Each end of a transport robot shows its name on a plate beside a recess, 120 plates a year. The plate lies on the 2 mm body skin, behind which is a 6 mm steel plate with threads. Measure from the corner where the recess edge meets the body's lower edge, outward and up. M4 threads are at (12, 51) and (131, 51). Two M6 screws that hold the skin itself, at (24, 17) and (96, 17), fall in the same area. All four screws are 10 mm long with button heads. The plate must not pass the recess edge or the lower edge. It gets knocks from shoes and trolleys, and is wiped with cleaner.

It is a flat sign that gets kicked, so I make it from DC01 sheet, laser cut, tumbled to take off the burr and powder coated.

The two M6 skin screws lie where the plate should go. I let them pass through it in 6.6 mm holes, so they clamp plate and skin together. That sets the thickness: a 10 mm screw through 2 mm of plate and 2 mm of skin leaves 6 mm in the thread, one diameter. A 3 mm plate would leave only 5 mm.

The M4 screws pass 4.5 mm holes near the top edge. They hold plate and skin in place before the M6 screws go in.

The plate is 62 mm high, 156 mm wide at the top and 103 mm at the bottom, flush with the recess and the lower edge. The outer side slants, and still leaves metal round the outer M6 hole. Corners have a 1 mm radius.

A blank plate would not show the robot's name, so I have the name screen printed on the black powder coat, in white two-component ink that stands the cleaner. The letters are up to 20 mm high, in the 25 mm between the two rows of screw heads. A line there can be 110 mm long, and a longer name gets smaller letters. The brief doesn't give the wording, so I need it from the lead engineer before the screen is made.

CAD program (OpenSCAD, mm):

```openscad
// Name plate.
//
// x runs from the robot's middle and z up from the floor: the corner that the brief measures from is at x = -131, z = 135, and outward is -x.
// The back lies on the skin at y = 0, and the face looks to -y. front_screws lists the skin screws of the other side, which are mirrored here.
// The robot's name is screen printed on the face, between z = 160 and z = 180; the ink is not modelled.

$fn = 96;

skin_t = 2;
body_z0 = 135;
recess_x = 131;
spot_x = 191;
spot_z = 212;
front_screws = [for (u = [-36, 36], z = [152, 288]) [spot_x + u, z]];
name_plate = [[-287, 197], [-recess_x, 197], [-recess_x, body_z0], [-234, body_z0]];
name_screws = [[-262, 186], [-143, 186]];
corner_r = 1;
clear_m4 = 4.5;
clear_m6 = 6.6;

// The polygon through the points, with its outer corners rounded.
module outline(points, r) {
    offset(r = r) offset(delta = -r) polygon(points);
}

// Round holes at the points.
module holes(points, d) {
    for (p = points) translate(p) circle(d = d);
}

rotate([90, 0, 0])
    linear_extrude(skin_t)
        difference() {
            outline(name_plate, corner_r);
            holes(name_screws, clear_m4);
            holes([for (p = front_screws) if (p[1] < spot_z) [-p[0], p[1]]], clear_m6);
        }
```
